Loose sleeves, 9.5 mm across, turn on a 5 mm steel cross pin and carry the hook of a rocking tray, and at each end of the pin something must stop sleeve and hook from walking off. The pin's flat end stands just proud of the sleeve and has an M3 thread along its axis; an arm force of 50 N at a friction of 0.2 can drag the hook outwards with 10 N. Hands lift the tray on and off right beside it, buffers and stains drip on it, and with two in each machine 1,000 are needed a year.

The job is a stop that is wider than the sleeve, stands up to drips and has nothing sharp for a hand to catch. I turn it from stainless 303 bar, which cuts freely and needs no coating.

At 15 mm across, the cap stands 2.75 mm beyond the 9.5 mm sleeve all round, enough to hold the hook. It seats on the end of the pin, so it does not clamp the sleeve, which stays free to turn. An M3 cap screw through a 3.4 mm hole holds it. The 10 N drag on the thread's 5 mm² is only 2 MPa.

The cap is 7 mm long. A pocket 6 mm wide and 3 mm deep sinks the screw's head flush and leaves 4 mm of metal under it. The outer end is domed with a 5 mm radius, so fingers and tray slide off it. A groove 0.8 mm wide and 0.5 mm deep runs round the rim. Left square, its two edges and the pocket's mouth could nick a hand, so I break the groove's edges by 0.2 mm. The flat round the pocket is only 0.3 mm wide, so its mouth is broken by 0.1 mm, which leaves 0.2 mm of flat.

The part in FreeCAD (millimetres):

```python
"""End cap."""

import math

import FreeCAD as App
import Part
from FreeCAD import Vector

M3_CLEAR = 3.4
EDGE = 0.5
CAP, CAP_LONG, CAP_GROOVE, CAP_POCKET = 15, 7, (1.3, 0.8, 0.5), (6, 3)  # groove: from the inner face, wide, deep
DOME_R = 5
GROOVE_BREAK, POCKET_BREAK = 0.2, 0.1  # square corners here could nick a hand

start, end = Vector(CAP / 2, 0, 2.6), Vector(3.3, 0, CAP_LONG)
chord = end - start
outward = Vector(chord.z, 0, -chord.x).normalize()
sagitta = DOME_R - math.sqrt(DOME_R**2 - (chord.Length / 2) ** 2)
dome = Part.Arc(start, (start + end) * 0.5 + outward * sagitta, end).toShape()

groove_r = CAP / 2 - CAP_GROOVE[2]
groove_top = CAP_GROOVE[0] + CAP_GROOVE[1]
outline = Part.makePolygon([
    end,
    Vector(0, 0, CAP_LONG),
    Vector(0, 0, 0),
    Vector(CAP / 2 - EDGE, 0, 0),
    Vector(CAP / 2, 0, EDGE),
    Vector(CAP / 2, 0, CAP_GROOVE[0] - GROOVE_BREAK),
    Vector(CAP / 2 - GROOVE_BREAK, 0, CAP_GROOVE[0]),
    Vector(groove_r, 0, CAP_GROOVE[0]),
    Vector(groove_r, 0, groove_top),
    Vector(CAP / 2 - GROOVE_BREAK, 0, groove_top),
    Vector(CAP / 2, 0, groove_top + GROOVE_BREAK),
    start,
])
profile = Part.Face(Part.Wire([dome] + outline.Edges))
cap = profile.revolve(Vector(0, 0, 0), Vector(0, 0, 1), 360)

hole = Part.makeCylinder(M3_CLEAR / 2, CAP_LONG)
pocket = Part.makeCylinder(CAP_POCKET[0] / 2, CAP_POCKET[1], Vector(0, 0, CAP_LONG - CAP_POCKET[1]))
mouth = Part.makeCone(CAP_POCKET[0] / 2, CAP_POCKET[0] / 2 + POCKET_BREAK, POCKET_BREAK, Vector(0, 0, CAP_LONG - POCKET_BREAK))
cap = cap.cut(hole).cut(pocket).cut(mouth)

result = cap
Part.show(result)
```
